When staff take off the right-hand grille to brush out dust, something must still keep a 12 mm test finger from the compressor and the mains wiring behind it. Warm air leaves here too, so leave at least 250 cm² open.

Heights are from the frame's underside, widths from the opening's centre line. The opening reaches 127 mm to each side and from 18 to 251 mm high. The frame's flanges, flush with each other, offer 3.3 mm rivet holes at 100 mm to each side, height 11, and at 60 mm to each side, height 288.

The outer side panel leaves 2.5 mm in front of the flanges. Its 14.5 mm bosses touch the frame at 20 mm to each side, height 265, and at 137 mm, height 17; an 11 mm post does so at the centre, height 271. Allow for a 20 N push by a finger. One per machine, 3,000 a year.

A flat plate fits the 2.5 mm gap, so I punch or laser-cut it from 1.5 mm galvanised sheet with no bends. It is 254 mm wide and runs from 4 to 296 mm high, which covers the opening and clears the lower bosses. A notch in the top edge, 64 mm wide at its floor, leaves room for the upper bosses and the post.

The air passes 72 slots of 56 x 8 mm, about 313 cm² in all. At 8 mm wide they stop the 12 mm finger. The bridges between them are 4 mm wide. If 20 N lands on the middle of one, held at both ends, it sees 20 x 56 / 8 / 1.5 = 93 MPa, which mild steel stands.

Four rivets hold it, so it stays on when the grille comes off.

The model, in FreeCAD:

```python
"""Guard. Keeps fingers from the compressor and the wiring when the right grille is off.

Heights run along y from the floor; the frame's underside is at y = 38 (BASE_Z). z = 0 lies on the frame's flanges.
"""

import FreeCAD as App
import Part
from FreeCAD import Vector

BASE_Z = 38
STEEL = 1.5
RIVET_D = 3.3
RIVET_UP = 11
GUARD, GUARD_R = [(127, 42), (127, 334), (48, 334), (32, 292)], 3  # behind the right grille
GUARD_SLOT, GUARD_GRID, GUARD_Z, GUARD_RIVETS = (56, 8), (60, 12, 4, 18), 178, [(100, BASE_Z + RIVET_UP), (60, 326)]
SIDES = (-1, 1)

outline = [Vector(y, z, 0) for y, z in GUARD + [(-y, z) for y, z in reversed(GUARD)]]
plate = Part.Face(Part.makePolygon(outline + outline[:1])).extrude(Vector(0, 0, STEEL))
plate = plate.makeFillet(GUARD_R, [e for e in plate.Edges if e.BoundBox.ZLength > STEEL / 2])

length, width = GUARD_SLOT
r = width / 2
x = length / 2 - r
slot = Part.Face(
    Part.Wire(
        [
            Part.LineSegment(Vector(-x, -r, 0), Vector(x, -r, 0)).toShape(),
            Part.Arc(Vector(x, -r, 0), Vector(x + r, 0, 0), Vector(x, r, 0)).toShape(),
            Part.LineSegment(Vector(x, r, 0), Vector(-x, r, 0)).toShape(),
            Part.Arc(Vector(-x, r, 0), Vector(-x - r, 0, 0), Vector(-x, -r, 0)).toShape(),
        ]
    )
).extrude(Vector(0, 0, STEEL + 2))

dx, dy, nx, ny = GUARD_GRID
slots = [
    slot.translated(Vector((i - (nx - 1) / 2) * dx, GUARD_Z + (j - (ny - 1) / 2) * dy, -1))
    for i in range(nx)
    for j in range(ny)
]
rivets = [Part.makeCylinder(RIVET_D / 2, STEEL + 2, Vector(s * y, z, -1)) for y, z in GUARD_RIVETS for s in SIDES]

result = plate.cut(slots + rivets)
Part.show(result)
```
